This shell is the front and sides of a toy robot's column and carries nearly everything inside it; 50,000 are needed a year. With x from the centre, y backward from the lift screw's axis and z from the floor (mm), it meets: base screws (±22, -4.3, 19); back-cover screws (±23.5, 1, 72 and 148); well screws (±28.8, 23.8, 41.2); the lift's gear case, standing at z 29.9 and screwed at (-13, 1, 42.2); the lift's motor, upright at (19, 0.9) and kept down at its top end, z 65.4; the screw's 3.5 mm top journal at z 135 to 139; a carriage with shoes 12.6 wide and its plate's front at y 8.7; a circuit board at y -2, fixed at (-13.1, 117.3) and (-22.7, 99.2); a face panel screwed 7.4 under its surface at (±19.5, 8.5, 175.7); and a U-shaped light strip 1.6 wide, with 3 mm LEDs at (±24.6, 158). A hand's push puts 50 N down through the gear case and 65 N forward from the carriage, and the drive case's top lies below at z 27.6.

Lift, circuit board and leads go in from behind, so the shell is an open channel of white ABS with a 1.8 mm wall. Its ribs and bosses point backward, the way the mould opens, with 0.6° of draft; only the foot with its upright bosses needs a slide.

Two ribs, 13.2 mm apart at their rear ends, guide the carriage's shoes with 0.23 mm each side once the draft is taken off, and their rear ends take the 65 N. A cross rib between them holds the screw's top journal.

The gear case stands on a 1.2 mm shelf. That would bend under 50 N, so two legs below it end 0.05 mm above the drive case and pass the push on.

The light strip lies in a groove 2.6 mm wide and 0.85 mm deep, which leaves 0.95 mm of wall. Sockets behind its upper ends hold the LEDs, and small combs keep the leads in place.

CAD program (FreeCAD, mm):

```python
"""Front shell. Here y = 0 lies 25.5 mm behind the lift screw's axis."""

import math
import FreeCAD as App
import Part
from FreeCAD import Vector

WALL = 1.8  # column
DRAFT = 0.6
PLAY = 0.15
SCREW_D = 2.3
PILOT_D, PILOT_DEPTH, SHORT_PILOT_DEPTH, CLEAR_D = 1.8, 7.3, 6.35, 2.5
BOSS_D = 4.6
SEAT = 1.4
STEP_Z = 26
SEAM_Y = 1
COLUMN_SCREW, COLUMN_SCREW_Z = (22, -29.8), 19
RIM_Z = 50
WELL_FLOOR_Z = 44
DOOR_T = 1.4
DOOR_Z = WELL_FLOOR_Z - DOOR_T
WELL_DECK_Z = DOOR_Z - DOOR_T
DECK_SCREW = (28.8, -1.7)
DECK_BOSS_L = 7.6
COLUMN = [(24, 34.9, -38.9, 170, 8, 1), (28, 34.9, -38.8, 170, 8, 1), (40, 34.6, -38.2, 160, 8.5, 1.5), (50, 34.1, -37.6, 150, 8.5, 2.5),
          (70, 33.2, -36.8, 150, 8.5, 3.5), (95, 32.6, -36.1, 150, 8.5, 4), (120, 31.8, -35.8, 150, 8, 4), (140, 31.1, -36.1, 150, 7.2, 4),
          (152, 30.5, -36.7, 145, 6.6, 3), (158, 30.3, -37.7, 115, 6.3, 2.2), (163, 30.3, -40.4, 85, 6.5, 1.5), (167, 30.5, -41, 115, 6.5, 1.2),
          (172, 30.6, -41.2, 125, 6.5, 1), (178, 29.8, -41.2, 125, 6.5, 1), (184, 27.4, -41.2, 125, 6.5, 1), (190, 23.2, -41.2, 125, 6.5, 1),
          (195, 19, -41.2, 125, 6.5, 1)]
SPLAY_Y, SECTION_STEP, SECTION_END_Y, FOOT_ROUND, RIM_ROUND = -12, 3, 8, 0.9, 0.9
CHEEK = [(-2.4, RIM_Z), (-4.1, 51), (-4.9, 54), (-7.6, 70), (-10.2, 95), (-12.2, 120), (-13.1, 143), (-13, 156), (-10.8, 167), (-7.3, 174),
         (-5.2, 178.5), (-5.1, 182), (-7.2, 186.3), (-8.5, 189.2), (-10.5, 190.1)]  # rear edge of the side walls (y, z)
STRIP_PATH = [(0, 53.7), (7.7, 54), (14.1, 54.9), (20.1, 57.5), (23.4, 62.5), (24.2, 69), (23.9, 85), (23.3, 110), (23.1, 126), (23.5, 142), (24.6, 158)]
GROOVE_W = 2.6
GROOVE_DEPTH = 0.85
GROOVE_ROUND = 0.5
LIGHT_PINS = [STRIP_PATH[k] for k in (0, 4, 6, 8)]  # the strip stands on pins, with air all round it
LIGHT_AIR = 0.15
LIGHT_PIN_D = 1
LIGHT_FOOT_D = 1.4
LIGHT_SLOT = 0.7  # the lamps' pegs locate the strip, and its pins float along it in slots until they are glued
LAMP_D = 3
LAMP_FLOOR_Y = -32.2
LAMP_MOUTH_Y = -27.9
LAMP_PEG_D = 1.5
COMB_Y, COMB_DEPTH = -24, 3  # combs for the leads: (their ends, z, the places and widths of their slots)
COMBS = [((-34, -17.5), 43, {"right motor": (-19.6, 2.1), "left motor": (-22.8, 2.1), "supply": (-26.2, 2.5), "switch": (-29.8, 2.5)}),
         ((-19.4, -11.4), 148, {"lights": (-17.3, 2.1), "speaker": (-13.7, 2.1)}), ((15.5, 20.5), 110, {"lift motor": (18, 2.1)})]
FACE_R, FACE_CENTRE, FACE_TILT, FACE_T = 130, (60.75, 80.8), 41, 1.8
FACE_OUTLINE = [(0, -21.1), (12, -20.5), (21.5, -18.5), (26.7, -15.4), (28.8, -10.5), (28.5, -3), (26.7, 4.8), (24.3, 12.4), (21.4, 18.6), (20, 21)]
FACE_SCREW, FACE_BOSS_DEPTH, TAB_XS, TAB_HALF = (19.5, 3.6), 7.4, (16.5, 27.4), 3.6
CHIN_REST_X = 10
CHIN_REST_Z = 161.8
RELIEF_X, RELIEF_ZS = 29.05, (167, 172.4)  # lets the mould's core out of the face's widest place
FACE = App.Placement(Vector(0, FACE_CENTRE[0] - FACE_R * math.sin(math.radians(FACE_TILT)), FACE_CENTRE[1] + FACE_R * math.cos(math.radians(FACE_TILT))),
                     App.Rotation(Vector(1, 0, 0), FACE_TILT))
COVER_SCREW_X = 23.5
COVER_SCREW_Y = -24.5
COVER_SCREW_ZS = (72, 148)
COVER_SCREWS = [(x, z) for x in (-COVER_SCREW_X, COVER_SCREW_X) for z in COVER_SCREW_ZS]
MODULE = 0.5
PINION_TEETH = 8
WHEEL_TEETH = 28
OUTPUT_TEETH = 32
CENTRES_28, CENTRES_32 = (MODULE * (PINION_TEETH + count) / 2 for count in (WHEEL_TEETH, OUTPUT_TEETH))
RUN = 0.2
MOTOR_L = 25
MOTOR_TAIL = (10, 2)
SPLIT_Z, CASE_HALF_H = 18.8, 8.8
LIFT_Y = -25.5
LIFT_CASE_Z = 30
LIFT_MOTOR_Z = 38.4
LIFT_MOTOR_AT = (CENTRES_32 + math.sqrt(CENTRES_28 ** 2 - 0.9 ** 2), 0.9)
LIFT_LUG = (-13, -24.5, 42.2)
JOURNAL_D = 3.5
TOP_SEAT_ZS = (135.3, 137.8)
GUIDE_X, GUIDE_Y, GUIDE_Z = 6.6, -17, 46
BOARD_AT = (-18.1, -27.5, 95)
BOARD_SCREW, BOARD_PEG, BOARD_HOLE_D = (-5, 22.3), (4.6, 4.2), 2.5
BOARD_REST_HALF = 4.2
BOARD = App.Placement(Vector(*BOARD_AT), App.Rotation(Vector(-1, 0, 0), Vector(0, 0, 1), Vector(0, 1, 0)))
X, Y, Z = Vector(1, 0, 0), Vector(0, 1, 0), Vector(0, 0, 1)
SIDES = (-1, 1)


def lean(length, angle=DRAFT):
    return length * math.tan(math.radians(angle))


def span(middle, half):
    return middle - half, middle + half


def on(side, *xs):
    return tuple(side * x for x in xs)


def block(xs, ys, zs):
    """A block in the face's frame."""
    part = Part.makeBox(*(abs(b - a) for a, b in (xs, ys, zs)), Vector(min(xs), min(ys), min(zs)))
    part.Placement = FACE
    return part


def rib(xs, ys, zs, way, draft=DRAFT):
    """A drafted block that has these sizes at its tip, which points along way."""
    width, dy, dz = (abs(b - a) for a, b in (xs, ys, zs))
    length, height = (dy, dz) if way.y else (dz, dy)
    x, z, d = width / 2, height / 2, lean(length, draft)
    root = Vector(*(sum(pair) / 2 for pair in (xs, ys, zs))) - way * (length / 2)
    part = Part.makeWedge(-x - d, 0, -z - d, -z, -x, x + d, length, z + d, z, x)
    part.Placement = App.Placement(root, App.Rotation(X, math.degrees(math.atan2(way.z, way.y))))
    return part


def rod(at, way, d, length):
    return Part.makeCylinder(d / 2, length, Vector(at), way)


def cone(at, way, d0, d1, length):
    return Part.makeCone(d0 / 2, d1 / 2, length, Vector(at), way)


def peg(at, way, d, length):
    """A drafted pin that is d across at its tip."""
    return cone(at, way, d + 2 * lean(length), d, length)


def pilot(mouth, way, depth=PILOT_DEPTH):
    """The hole for a thread-forming screw, with its lead-in."""
    return [peg(mouth, way, PILOT_D - lean(depth), depth), cone(mouth, way, SCREW_D + 0.1, PILOT_D, 0.3)]


def boss(tip, way, length):
    """A screw boss that points along way and ends at tip."""
    return peg(Vector(tip) - way * length, way, BOSS_D, length)


def both_sides(half):
    """The points of a symmetric line, from those of its right half, which begins on the centre line."""
    return [(-x, v) for x, v in half[:0:-1]] + list(half)


def spline(points, **options):
    curve = Part.BSplineCurve()
    curve.interpolate(Points=points, **options)
    return curve.toShape()


def smooth(rows, z):
    """The sizes at z, on curves that pass through the rows and never overshoot them."""
    rates = [[(v - u) / (b[0] - a[0]) for u, v in zip(a, b)] for a, b in zip(rows, rows[1:])]
    slopes = [rates[0], *([2 * p * q / (p + q) if p * q > 0 else 0 for p, q in zip(a, b)] for a, b in zip(rates, rates[1:])), rates[-1]]
    k = min(max(sum(r[0] <= z for r in rows) - 1, 0), len(rows) - 2)
    h = rows[k + 1][0] - rows[k][0]
    t = (z - rows[k][0]) / h
    return [(1 + 2 * t) * (1 - t) ** 2 * a + t * (1 - t) ** 2 * h * p + t * t * (3 - 2 * t) * b + t * t * (t - 1) * h * q
            for a, b, p, q in zip(rows[k], rows[k + 1], slopes[k], slopes[k + 1])][1:]


def column_section(z, inset):
    half, front, crown, corner, splay = smooth(COLUMN, z)
    below, above = smooth(COLUMN, z - 2), smooth(COLUMN, z + 2)
    half -= inset * math.hypot(1, (above[0] - below[0]) / 4)
    front += inset * math.hypot(1, (above[1] - below[1]) / 4)
    crown, corner, splay = crown - inset, corner - inset, math.radians(splay)
    turn = math.asin((half * math.cos(splay) + (front + crown - SPLAY_Y) * math.sin(splay) - corner) / (crown - corner)) - splay
    cx, cy = (crown - corner) * math.sin(turn), front + crown - (crown - corner) * math.cos(turn)
    points = [(crown * math.sin(f * turn), front + crown - crown * math.cos(f * turn)) for f in (0, 0.35, 0.65, 0.85, 0.94)]
    points += [(cx + corner * math.sin(a), cy - corner * math.cos(a)) for a in (turn + (math.pi / 2 - splay - turn) * k / 5 for k in range(6))]
    x, y = points[-1]
    points += [(x + f * (SECTION_END_Y - y) * math.tan(splay), y + f * (SECTION_END_Y - y)) for f in (0.05, 0.12, 0.25, 0.55, 1)]
    run = (0.0, 8.4, 15.6, 20.4, 22.6, 24.0, 26.0, 28.0, 30.0, 32.0, 34.0, 35.8, 38.3, 43.0, 53.8, 70.0)
    line = [Vector(x, y, z) for x, y in both_sides(points)]
    return Part.Wire([spline(line, Parameters=[-s for s in run[:0:-1]] + list(run)), Part.makeLine(line[-1], line[0])])


def column(inset=0.0):
    """The column's outer body, or what lies so far inside its surface."""
    first = STEP_Z - bool(inset)
    sections = [column_section(z, inset) for z in range(first, COLUMN[-1][0] - 1, SECTION_STEP)]
    return Part.makeLoft(sections, True, False, False, 8)


def face_drum(depth=0.0):
    """All that lies so far under the face's surface."""
    return Part.makeCylinder(FACE_R - depth, 100, Vector(-50, *FACE_CENTRE), X)


def cheek_profile():
    """All that lies before the side walls' rear edge."""
    edge = spline([Vector(-110, y, z) for y, z in CHEEK])
    rest = [CHEEK[-1], (-110, CHEEK[-1][1] + 2), (-110, -40), (SEAM_Y, -40), (SEAM_Y, RIM_Z - 0.1), CHEEK[0]]
    outline = Part.makePolygon([Vector(-110, y, z) for y, z in rest])
    return Part.Face(Part.Wire([edge, *outline.Edges])).extrude(X * 220)


def face_prism(top, depth):
    points = [Vector(x, v, top) for x, v in both_sides(FACE_OUTLINE)]
    outline = Part.Wire([spline(points), Part.makeLine(points[-1], points[0])])
    part = Part.Face(outline).extrude(Z * (-top - depth))
    part.Placement = FACE
    return part


def light_band(width):
    """The U on the column's front, as a prism from front to back."""
    path = spline([Vector(x, -25, z) for x, z in both_sides(STRIP_PATH)])
    places = [path.getParameterByLength(path.Length * k / 60) for k in range(61)]
    stations = [(path.valueAt(u), path.tangentAt(u)) for u in places]
    left, right = ([p + t.cross(Y) * (s * width / 2) for p, t in stations] for s in SIDES)
    start, end = (stations[k][0] + stations[k][1] * (s * width / 2) for k, s in zip((0, -1), SIDES))
    outline = Part.Wire([spline(left), Part.Arc(left[-1], end, right[-1]).toShape(),
                         spline(right), Part.Arc(right[0], start, left[0]).toShape()])
    return Part.Face(outline).extrude(Y * -20)


def slot(at, along, way, w, depth):
    """A slot w wide that runs along the strip and goes in along way."""
    a, b = at - along * (LIGHT_SLOT / 2), at + along * (LIGHT_SLOT / 2)
    side, end = along.cross(way) * (w / 2), along * (w / 2)
    outline = Part.Wire([Part.makeLine(a + side, b + side), Part.Arc(b + side, b + end, b - side).toShape(),
                         Part.makeLine(b - side, a - side), Part.Arc(a - side, a - end, a + side).toShape()])
    return Part.Face(outline).extrude(way * depth)


def front_shell_fittings():
    """Ribs, shelves and bosses inside the column"""
    root, lamp_x, lamp_z = -39, *STRIP_PATH[-1]
    solids, holes = [], []
    # guide ribs, which also wall the screw off from the wires, and the screw's top seat
    for s in SIDES:
        solids.append(rib(on(s, GUIDE_X, GUIDE_X + 1.0), (root, GUIDE_Y), (GUIDE_Z, TOP_SEAT_ZS[1] + 1), Y))
    solids.append(rib(span(0, GUIDE_X + 0.3), (root, LIFT_Y + 4), (TOP_SEAT_ZS[0] + 0.2, TOP_SEAT_ZS[1] - 0.2), Y))
    holes.append(rod((0, LIFT_Y, TOP_SEAT_ZS[0] - 1), Z, JOURNAL_D + RUN, 5))
    holes.append(rib(span(0, (JOURNAL_D + RUN) / 2), (LIFT_Y, LIFT_Y + 5), span(sum(TOP_SEAT_ZS) / 2, 2), -Y, 2))
    # shelf, boss and motor stop for the lift unit
    shelf = (LIFT_CASE_Z - 1.4, LIFT_CASE_Z - 0.2)
    solids.append(rib(span(0, COLUMN_SCREW[0] + 3), (root, COLUMN_SCREW[1] + 1.8), shelf, Y))
    for xs in ((-8, CENTRES_32 - 2.4), (CENTRES_32 + 2.4, 19)):
        solids.append(rib(xs, (root, LIFT_Y + 3), (shelf[0] - 0.05, shelf[1] + 0.05), Y))
    for s in SIDES:  # a push on the tray goes through these into the drive's lid
        solids.append(rib(span(s * 3.5, 0.6), (root, LIFT_Y + 2.8), (SPLIT_Z + CASE_HALF_H + 0.05, shelf[0] + 0.1), Y))
    solids.append(boss(LIFT_LUG, Y, LIFT_LUG[1] - root))
    holes += pilot(LIFT_LUG, -Y, 11)
    solids.append(rib(span(LIFT_MOTOR_AT[0], 3), (root, LIFT_Y - 2.5), span(LIFT_MOTOR_Z + MOTOR_L + MOTOR_TAIL[1] + 0.8, 0.55), Y))
    # bosses for the base, the back cover and the main board
    for s in SIDES:
        x, y = s * COLUMN_SCREW[0], COLUMN_SCREW[1]
        solids.append(rib(span(x, BOSS_D / 2), (root, y), (STEP_Z + 0.4, shelf[0] + 0.3), Y))
        solids.append(peg((x, y, shelf[0] + 0.2), -Z, BOSS_D - 0.2, shelf[0] + 0.2 - COLUMN_SCREW_Z))
        holes += pilot((x, y, COLUMN_SCREW_Z), Z, 8)
    solids.append(rib(span(-COVER_SCREW_X, 0.45), (root, BOARD_AT[1]), span(COVER_SCREW_ZS[0], BOARD_REST_HALF), Y))
    for x, z in COVER_SCREWS:
        solids.append(boss((x, COVER_SCREW_Y, z), Y, COVER_SCREW_Y - root))
        holes += pilot((x, COVER_SCREW_Y, z), -Y)
    solids.append(peg(BOARD.multVec(Vector(*BOARD_SCREW, root - BOARD_AT[1])), Y, BOSS_D, BOARD_AT[1] - root))
    solids.append(peg(BOARD.multVec(Vector(*BOARD_PEG, root - BOARD_AT[1])), Y, BOARD_HOLE_D + 0.9, BOARD_AT[1] - root))
    solids.append(peg(BOARD.multVec(Vector(*BOARD_PEG, 0)), Y, BOARD_HOLE_D - 0.3, 3))
    # bosses for the well's deck, each on two webs
    for s in SIDES:
        x, y = s * DECK_SCREW[0], DECK_SCREW[1]
        solids.append(peg((x, y, WELL_DECK_Z), -Z, BOSS_D, DECK_BOSS_L))
        for t in SIDES:
            solids.append(rib((x, s * 36), span(y + t * 1.7, 0.45), (WELL_DECK_Z - DECK_BOSS_L + 0.3, WELL_DECK_Z), -Z))
        holes.append(peg((x, y, WELL_DECK_Z - DECK_BOSS_L), Z, PILOT_D - lean(DECK_BOSS_L), DECK_BOSS_L))
    # ledges under the face's chin, and combs for the leads
    for s in SIDES:
        solids.append(rib(span(s * CHIN_REST_X, 2), (root, -32), (CHIN_REST_Z - 1, CHIN_REST_Z - 0.05), Y))
        solids.append(rib(span(s * CHIN_REST_X, 0.45), (root, -32.3), (CHIN_REST_Z - 5, CHIN_REST_Z - 0.5), Y))
    for xs, z, slots in COMBS:
        solids.append(rib(xs, (root, COMB_Y), span(z, 0.45), Y))
        for x, w in slots.values():
            holes.append(rib(span(x, w / 2), (COMB_Y - COMB_DEPTH, COMB_Y + 1), span(z, 1), -Y))
    # sockets for the strip's lamps
    for s in SIDES:
        solids.append(peg((s * lamp_x, root, lamp_z), Y, LAMP_D + 2.1, LAMP_MOUTH_Y - root))
        solids.append(rib(on(s, lamp_x + 1.5, 32), (root, LAMP_MOUTH_Y - 0.3), span(lamp_z, 1.4), Y))
        holes.append(peg((s * lamp_x, LAMP_MOUTH_Y, lamp_z), -Y, LAMP_D + PLAY, LAMP_MOUTH_Y - LAMP_FLOOR_Y))
    part = solids[0]
    for solid in solids[1:]:
        part = part.fuse(solid)
    part = part.removeSplitter()
    for hole in holes:
        part = part.cut(hole)
    return part


def face_tabs():
    """The lugs that the face is screwed to, each on a pad against the side wall"""
    x, v = FACE_SCREW
    middle = FACE.multVec(Vector(0, v, -FACE_BOSS_DEPTH - SEAT / 2))
    left, right = (rib(on(s, TAB_XS[1], 33), (-36, middle.y), span(middle.z, 2.9), -Y) for s in SIDES)
    part = left.fuse(right).common(face_drum(FACE_T + 0.02))
    for s in SIDES:
        part = part.fuse(block(on(s, TAB_XS[0], 33), span(v, TAB_HALF), (-FACE_BOSS_DEPTH - SEAT, -FACE_BOSS_DEPTH)))
        part = part.cut(block(on(s, x - 4, x + CLEAR_D / 2), span(v, CLEAR_D / 2), (-FACE_BOSS_DEPTH - SEAT - 1, -FACE_BOSS_DEPTH + 1)))
    part = part.cut(block((-40, 40), (-20, 20), (-FACE_BOSS_DEPTH - SEAT - 10, -FACE_BOSS_DEPTH - SEAT)))
    return part.removeSplitter()


def light_seats(floor):
    """The spot faces in the groove's floor on which the strip stands"""
    seats = []
    for x, z in both_sides(LIGHT_PINS):
        line = Part.makeLine(Vector(x, -50, z), Vector(x, -20, z)).common(floor)
        seats.append(Vector(x, min(v.Y for v in line.Vertexes) + LIGHT_AIR, z))
    return seats


def make_front_shell():
    part = column()
    foot = max((e for e in part.Edges if e.CenterOfMass.z < STEP_Z + 0.1), key=lambda e: e.Length)
    part = part.makeFillet(FOOT_ROUND, [foot])
    part = part.common(face_drum())
    rim = max((f for f in part.Faces if isinstance(f.Surface, Part.Cylinder)), key=lambda f: f.Area)
    part = part.makeFillet(RIM_ROUND, [max(rim.Edges, key=lambda e: e.Length)])
    part = part.common(cheek_profile())
    part = part.cut(column(WALL))
    part = part.cut(face_prism(3, 6))
    part = part.cut(rib(span(0, RELIEF_X), (-30.5, 0), RELIEF_ZS, -Y))
    core = column(WALL - 0.5)
    inside = core.fuse(Part.makeBox(52, 12, 12, Vector(-26, COLUMN_SCREW[1] - 3, STEP_Z - 10)))
    part = part.fuse(front_shell_fittings().common(inside))
    for hole in pilot(BOARD.multVec(Vector(*BOARD_SCREW, 0)), -Y, SHORT_PILOT_DEPTH):  # it runs on into the wall
        part = part.cut(hole)
    part = part.fuse(face_tabs().common(core)).removeSplitter()
    floor = column(GROOVE_DEPTH)
    part = part.cut(light_band(GROOVE_W).cut(floor))
    front = max(part.Faces, key=lambda f: f.Area)
    groove = max((w for w in front.Wires if not w.isSame(front.OuterWire)), key=lambda w: w.Length)
    part = part.makeFillet(GROOVE_ROUND, groove.Edges)
    for s in SIDES:
        part = part.cut(rod((s * STRIP_PATH[-1][0], LAMP_FLOOR_Y + 0.5, STRIP_PATH[-1][1]), -Y, LAMP_PEG_D + RUN, 8))
    path = both_sides(STRIP_PATH)
    for pin, seat in zip(both_sides(LIGHT_PINS), light_seats(floor)):
        before, after = (Vector(x, 0, z) for x, z in (path[path.index(pin) + s] for s in SIDES))
        along = (after - before).normalize()
        for way, w, depth in ((-Y, LIGHT_FOOT_D + RUN, GROOVE_DEPTH), (Y, LIGHT_PIN_D + 0.1, WALL)):
            part = part.cut(slot(seat, along, way, w, depth))
    return part


result = make_front_shell()
Part.show(result)
```
